A model truck's hull is held by metal angle tabs under the deck. This piece carries one front tab.
- Deck: polystyrene, 2 mm thick, its edge 50 mm from the truck's centre line. The piece is fixed to its underside.
- Tab: 11 mm wide along the truck. Its flat leg reaches from 35.5 to 44.5 mm off the centre line, with its upper face 5 mm below the deck. There it bends down to an upright part, whose outer face is at 46.5 mm.
- The frame rail's outer face is at 24 mm.
- Load: 5 N, up or down, at the upright part.
- No screw may come through the deck, as a floor covers it.
- Make two a year.

With no screws allowed, both joints are glued, and area is what counts. I make the pad from polystyrene, so that solvent welds it to the deck, and rout it from 5 mm sheet, which is the drop that the tab needs.

It measures 20 mm along the truck and 12 mm across, from 34 to 46 mm off the centre line. That backs all of the tab's flat leg. The tab gets about 100 mm² of bond and the deck 240 mm². The 4.5 mm that stand out at each end of the tab leave room for a fillet of epoxy. The 5 N act about 6 mm from the pad's middle, a moment of only 30 N mm.

The part in CadQuery (millimetres):

```python
"""Front hull pad, drawn about its own middle, which sits 40 mm off the truck's centre line.
X runs along the truck; the tab is glued to the face at z = 0 and the deck to the one at z = 5."""

import cadquery as cq

BLOCK = 5
HULL_PADS = {"rear": (-120.5, 13, 11), "front": (147, 20, 8)}  # x, length, drop of the tab
HULL_PAD_Y = (34, 46)

end = "front"

result = cq.Workplane("XY").box(
    HULL_PADS[end][1], HULL_PAD_Y[1] - HULL_PAD_Y[0], BLOCK, centered=(True, True, False)
)
```
